Customers plug their gripper into a robot's forearm at this part, so its threads get used and its face gets scratched. It closes a window of 46 × 50 mm in the forearm's top, whose centre is the datum. Four M4 threads lie 28 mm across and 30 mm along from there, on a flat pad of 71 × 75 mm, with a 1 mm gasket between. It holds two signal sockets with M12 × 1 threads, whose bodies are up to Ø15 and Ø23, and two 6 mm air elbows with M10 × 1 threads and a 12 mm hexagon. All four must fall inside the window and leave room to turn each one in. Coolant mist is common. One goes on each of 400 robots a year.

Scratches and coolant would soon spoil paint or plating here, so the plate is bare 304 stainless. It is laser cut, then drilled, tapped and tumbled.

It is 4 mm thick, which gives four full turns of the 1 mm threads. The fittings screw straight in, and no loose nut is needed in the closed room below. At 68 × 72 mm it stays inside the pad.

The four threads are staggered. The two sockets are 28 mm apart, which suits the larger body, and no two neighbours are closer than 18 mm, so each hexagon can turn. All the threads stay inside the window by at least 1 mm. Four 4.5 mm holes, 6 mm in from the edges, take the M4 screws over the gasket.

CAD program (CadQuery, mm):

```python
"""User plate, its underside on z = 0. The centre of the forearm's window is at x = 20, y = 162; x runs across the forearm, y along it."""

import cadquery as cq

CLEAR = {3: 3.4, 4: 4.5, 5: 5.5, 6: 6.6, 8: 9, 10: 11, 16: 17.5}


def grid(us, vs):
    return [(u, v) for u in us for v in vs]


USER_SIZE = (-14, 54, 126, 198, 5)
USER_T = 4
USER_SCREWS = grid((-8, 48), (132, 192))
USER_SOCKETS, USER_AIR = [(4, 150), (17, 175)], [(22, 145), (36, 158)]

x0, x1, y0, y1, radius = USER_SIZE

plate = (
    cq.Workplane("XY")
    .center((x0 + x1) / 2, (y0 + y1) / 2)
    .rect(x1 - x0, y1 - y0)
    .extrude(USER_T)
    .edges("|Z")
    .fillet(radius)
    .faces(">Z")
    .workplane(origin=(0, 0, 0))
    .tag("top")
    .pushPoints(USER_SCREWS)
    .hole(CLEAR[4])
    .workplaneFromTagged("top")
    .pushPoints(USER_SOCKETS)
    .hole(12)
    .workplaneFromTagged("top")
    .pushPoints(USER_AIR)
    .hole(10)
)

result = plate
```
